Fingers must be kept away from a small press beside the turntable of a rice ball machine. Take x rearward from the machine's rear face, y left from its middle and z up from the counter, in mm. The press sweeps x -242.5 to -147, y 44 to 115 and z 108 to 191.

Below turns a table of radius 110 round (-263, 0), its top at z 117. Balls come in from the right, standing up to 5.5 above it, and leave pressed below its surface. A cover with its front at x -213 stands to the right, out to y 78. A pedestal fills x -214 to -141.5, y 74 to 123.5, up to z 112; the base beside it is at z 101. The column begins at x -140. On its left side, an M4 thumb screw at x -124, z 176 clamps against a seat at y 130.5. The guard comes off by hand for washing. We need 2,400 a year.

I make it a box in ABS, injection moulded with 2.5 mm walls, open to the rear and below so that it slides on from the front over the press. The box spans 107 mm in depth and 100 in height, or 136 and 118 with strap and leg, and its front stays at least 2.5 mm ahead of the die.

The front edge ends just over 3 mm above the table: pressed balls pass, a fingertip doesn't. The press moves less than 10 mm behind it. ISO 13857 asks for 20 mm behind a slot of 6 to 8 mm, so an edge 7 mm up would let a finger in; up to 4 mm, 2 is enough.

On the right the taller, unpressed balls need a gap just over 7 mm high. A hood carries it out to y 22, more than 20 mm from the die. In front the hood comes down to just under 6 mm above the table, and no lower, because the lifters under the balls can stand 5 mm proud when the guard slides off over them. If the table has stopped in mid-step, a lifter can stand as high in the way of the lower front edge too; the guard must then be lifted over it. The die's rounded end is 12 mm behind that slot, where 10 is asked for.

The left wall stands outside the pedestal and runs down to about 1 mm above the base. Even if it ended only 2 mm above the pedestal, it would leave a hole 13 mm high at the pedestal's rear corner, which is rounded at 20 mm.

A leg in front of the pedestal closes the gap down to the base. It reaches toward the table to y 112, which clears the table's edge by 2 mm as the guard slides on, and leaves an upright slot just over 5 mm wide. The die is about 25 mm behind it, and 10 is enough; a leg that ended at y 115.5 would leave just over 8 mm, for which 80 is asked. Behind x -226 the leg is cut back, to clear the ribs at the pedestal's foot.

On the left a hollow strap runs back to the thumb screw and ends in a fork. Its slot narrows from 5.3 to 4.4 mm, so it finds the loosened screw, which need not come out. The box's walls lean in 0.55 degrees toward the front, so the core draws straight out of the open rear. The strap's hollow widens toward the front instead, where the cavity half forms it, and the fork tapers toward the rear.

The part in FreeCAD (millimetres):

```python
"""Guard."""

import math
import FreeCAD as App
import Part
from FreeCAD import Vector

WALL = 3  # strap and fork
THIN = 2.5  # walls of the box and its leg
FINE_DRAFT = 0.55  # polished faces and deep cores
THIN_ROOT = THIN / 2
BASE_TOP = 101
PEDESTAL_X = (-214, -141.5)
GUARD_X, GUARD_Y, GUARD_Z, GUARD_LEG = (-248, -141), (39.5, 127), (118.5, 219), 15.5
GUARD_HOOD = [(22, 122.4), (36.5, 122.4), (37.5, 119.8), (52, 119.8), (52, 127), (22, 127)]  # y and z; its higher edge passes the table's raised lifters
BALLS_WAY = (15, 50, 125.2)  # under the hood: y from and to, and height
STRAP_X, STRAP_Y, STRAP_Z, STRAP_SCREW = (-200, -112), 130.5, (142, 209), (-124, 176)
COVER_X = -213
CHANNEL_HALF = 78


def tan(angle):
    return math.tan(math.radians(angle))


def outline(x, corners, inset=0):
    """A wire at x through counterclockwise corners (y, z), or (y, z, radius) where they are rounded, moved in by inset."""
    points = [Vector(x, c[0], c[1]) for c in corners]
    inward = [Vector(1, 0, 0).cross(q - p).normalize() for p, q in zip(points, points[1:] + points[:1])]
    stops = []
    for i, corner in enumerate(corners):
        before, after = inward[i - 1], inward[i]
        mitre = (before + after) * (1 / (1 + before.dot(after)))
        point = points[i] + mitre * inset
        if len(corner) > 2:
            radius = corner[2] - inset
            centre = point + mitre * radius
            middle = centre - Vector(mitre).normalize() * radius
            stops.append((centre - before * radius, middle, centre - after * radius))
        else:
            stops.append((point,))
    edges = []
    for stop, following in zip(stops, stops[1:] + stops[:1]):
        if len(stop) == 3:
            edges.append(Part.Arc(*stop).toShape())
        edges.append(Part.LineSegment(stop[-1], following[0]).toShape())
    return Part.Wire(edges)


def oblong(u0, u1, v0, v1, radius=0):
    return [(u, v, radius) if radius else (u, v) for u, v in ((u0, v0), (u1, v0), (u1, v1), (u0, v1))]


def drafted(x, corners, amount, angle=FINE_DRAFT, edge=0):
    """Extrudes along x with walls that lean in by angle, and rounds the far edges."""
    end = x + amount
    prism = Part.makeLoft([outline(x, corners), outline(end, corners, abs(amount) * tan(angle))], True, True)
    if edge:
        prism = prism.makeFillet(edge, [e for e in prism.Edges if abs(e.CenterOfMass.x - end) < 1e-3])
    return prism


def guard_body(inset=0):
    (x0, x1), (y0, y1), (z0, z1) = GUARD_X, GUARD_Y, GUARD_Z
    corners = [(y0 + inset, z0 + inset, 10 - inset), (y1 - inset, z0 + inset, 8 - inset), (y1 - inset, z1 - inset, 8 - inset), (y0 + inset, z1 - inset, 20 - inset)]
    body = drafted(x1, corners, x0 + inset - x1, edge=6 - inset)
    leg = oblong(y1 - GUARD_LEG + inset, y1 - inset, BASE_TOP + 0.2 + inset, z0 + 14)  # runs on as the wall beside the pedestal
    return body.fuse(drafted(x1, leg, x0 + 10 + inset - x1, edge=inset / 2)).removeSplitter()


def guard_relief():
    """What the guard leaves free for the roller cover, the balls, the die, and the pedestal with its ribs."""
    rear, step, leg, lip = GUARD_X[1] + 5, PEDESTAL_X[0] - 2, GUARD_Y[1] - GUARD_LEG, GUARD_X[0] + 3
    relief = []
    for y0, y1, z1, front in ((25, CHANNEL_HALF + 3.5, 232, COVER_X - 1), (*BALLS_WAY, lip), (GUARD_Y[0] + 2.6, leg + 1.4, GUARD_Z[0] + 10, lip), (70, leg + 6, GUARD_Z[0] + 11, step - 10), (80, GUARD_Y[1] - 2.2, GUARD_Z[0] + 1, step)):
        relief.append(drafted(rear, oblong(y0, y1, BASE_TOP - 25, z1), front - rear))
    return relief[0].multiFuse(relief[1:]).removeSplitter()


(x0, x1), (z0, z1), (sx, sz), rear = STRAP_X, STRAP_Z, STRAP_SCREW, GUARD_X[1]
lean = (sx - 5 - rear) * tan(FINE_DRAFT)

guard = guard_body()
guard = guard.fuse(drafted(COVER_X - 1.5, GUARD_HOOD, GUARD_X[0] + 2 - COVER_X)).removeSplitter()  # hood over the balls' way in
guard = guard.fuse(drafted(rear, oblong(GUARD_Y[1] - WALL, STRAP_Y + WALL + 0.5, z0, z1, 1.5), x0 - rear)).removeSplitter()
roots = [e for e in guard.Edges if e.Length > 40 and abs(e.CenterOfMass.y - GUARD_Y[1]) < 1 and abs(e.CenterOfMass.x - (x0 + rear) / 2) < 1]
guard = guard.makeFillet(THIN_ROOT, roots)
guard = guard.cut(drafted(rear, oblong(GUARD_Y[1], STRAP_Y - 0.2, z0 + WALL, z1 - WALL, THIN_ROOT), x0 - rear, -FINE_DRAFT)).removeSplitter()
guard = guard.cut(guard_body(THIN)).cut(guard_relief()).removeSplitter()
guard = guard.fuse(drafted(rear, oblong(STRAP_Y - lean, STRAP_Y + WALL + lean, sz - 12, sz + 12), x1 - rear)).removeSplitter()  # forked for the thumb screw

corners = [(x1 + 1, sz - 2.7), (sx - 2.3, sz - 2.2), (sx - 2.3, sz + 2.2), (x1 + 1, sz + 2.7)]
points = [Vector(x, STRAP_Y - 1, z) for x, z in corners]
slot = Part.Face(Part.makePolygon(points + points[:1])).extrude(Vector(0, WALL + 2, 0))
slot = slot.makeFillet(2, [e for e in slot.Edges if abs(e.CenterOfMass.x - (sx - 2.3)) < 1e-3 and e.BoundBox.YLength > 1])
guard = guard.cut(slot)

result = guard.removeSplitter()
Part.show(result)
```
